The combustion chamber of a small robot has a moving rubber floor with a hole in its centre, left from its manufacture. This part closes the hole for good.

- Datum: the floor's gas-side face, on the hole's axis.
- The hole is 12.2 mm across. It passes through 3 mm of rubber, a 0.1 mm bond line and a 2 mm tread.
- The gas-side face is flat to 30 mm across.
- Spark electrodes hang 6.2 mm above that face, with a gap of 3 mm between their tips.
- Gas pressure reaches 1 bar for a moment.
- The tread strikes the ground at each jump; the closure must not touch first.
- The part is put in from the gas side, before the floor is fitted to the chamber.
- Quantity: five a year.

Since the closure goes in from the gas side, I give it a flange there. The pressure then seats it: 1 bar on 20 mm across is 31 N, pressed onto the rubber and not pulling at the glue.

The flange is 1.5 mm thick and stays well inside the 30 mm flat. Its top is 4.7 mm below the electrodes, more than the 3 mm spark gap, so the spark has no shorter way through the cap.

The plug is 12 mm across, which leaves 0.1 mm all round for adhesive. It is 4.7 mm long in a stack of 5.1 mm, so its end stays 0.4 mm inside the tread and the rubber meets the ground first. A 0.5 mm chamfer leads it into the hole.

Five small plugs a year don't earn a tool. They are printed in PA12 powder, flange down, along with other nylon parts.

The model, in build123d:

```python
"""Cleaning cap. Closes the cleaning hole for good, from inside, so that the pressure seats it."""

from build123d import *

PLAY = 0.3  # the plug is so much shorter than rubber and tread together
SHELL_WALL = 3
CAP_D, CAP_FLANGE_D, CAP_FLANGE_T = 12, 20, 1.5
TREAD_T = 2
UP = (Align.CENTER, Align.CENTER, Align.MIN)
DOWN = (Align.CENTER, Align.CENTER, Align.MAX)

with BuildPart() as cap:
    Cylinder(CAP_D / 2, SHELL_WALL + TREAD_T - PLAY, align=DOWN)
    chamfer(cap.edges().sort_by(Axis.Z)[0], 0.5)
    Cylinder(CAP_FLANGE_D / 2, CAP_FLANGE_T, align=UP)

result = cap.part
```
